Cables and hoses along a robot's lower arm must be held clear of the casting at four places, so 2,400 holders are needed a year. Each stands on a flat pad with two M5 threads 16 mm apart; from the middle between them the pad reaches 18 mm each way along their line, 14 mm to one side and 35 mm to the other. The bundle is up to 28 mm thick and runs parallel to that line, with its axis 43 mm above the pad and 31 to 34 mm to the wider side; elsewhere in the robot bundles lead away at right angles to their pad, and the same shape should suit them. Plastic cable ties do the gripping. The arm moves constantly, and a snagged hose can pull sideways with 200 N.

A bent strip does this with one bend. Its foot takes the two screws through 5.5 mm holes, and its upright stands beside the bundle with its face 20 mm from the screw line, so a 28 mm bundle lies against it.

The upright is 52 mm high. For a bundle parallel to the pad, the tie passes through a 10 x 6 mm slot and over the top edge, which puts the grip at about 43 mm. For a bundle that leads away from the pad, the tie lies in two notches in the edges, 43 mm up, and cannot slip down.

A 200 N pull gives 8.6 N m at the foot. On a section of 30 x 4 mm that is 107 MPa, well within S355. The inside of the bend has a 4 mm radius, equal to the sheet, so it doesn't crack. The strip is cut by laser, bent, tumbled so that no edge cuts a tie, and zinc plated.

The part in CadQuery (millimetres):

```python
"""Short tie bracket."""

import cadquery as cq

CLEARANCE = {3: 3.4, 4: 4.5, 5: 5.5, 6: 6.6, 8: 9, 10: 11, 12: 13.5, 16: 17.5}  # ISO 273 medium

BRACKET_HOLES, BRACKET_SHEET = [(-8, 0), (8, 0)], 4
BRACKET_WIDTH, BRACKET_TOE, BRACKET_FACE, BRACKET_BEND = 30, 9, 20, 4
BRACKET_HEIGHTS, BRACKET_NOTCH, TIE_BELOW_TOP = dict(long=150, short=52), (12, 8, 2), 9
BRACKET_SLOT, SLOT_BELOW_TOP = (10, 6, 2), 19
height = BRACKET_HEIGHTS["short"]

inside = BRACKET_FACE - BRACKET_SHEET
bend = BRACKET_BEND + BRACKET_SHEET
bracket = (
    cq.Workplane("YZ")
    .moveTo(-BRACKET_TOE, 0)
    .lineTo(BRACKET_FACE - bend, 0)
    .tangentArcPoint((BRACKET_FACE, bend), relative=False)
    .lineTo(BRACKET_FACE, height)
    .lineTo(inside, height)
    .lineTo(inside, bend)
    .tangentArcPoint((inside - BRACKET_BEND, BRACKET_SHEET), relative=False)
    .lineTo(-BRACKET_TOE, BRACKET_SHEET)
    .close()
    .extrude(BRACKET_WIDTH / 2, both=True)
)

notches = (
    cq.Workplane("XZ")
    .pushPoints([(side * BRACKET_WIDTH / 2, height - TIE_BELOW_TOP) for side in (1, -1)])
    .rect(*BRACKET_NOTCH[:2])
    .extrude(-2 * BRACKET_FACE)
    .edges("|Y")
    .fillet(BRACKET_NOTCH[2])
)
slot = (
    cq.Workplane("XZ")
    .center(0, height - SLOT_BELOW_TOP)
    .rect(*BRACKET_SLOT[:2])
    .extrude(-2 * BRACKET_FACE)
    .edges("|Y")
    .fillet(BRACKET_SLOT[2])
)
holes = (
    cq.Workplane("XY")
    .pushPoints(BRACKET_HOLES)
    .circle(CLEARANCE[5] / 2)
    .extrude(BRACKET_SHEET)
)

result = bracket.cut(notches).cut(slot).cut(holes)
```
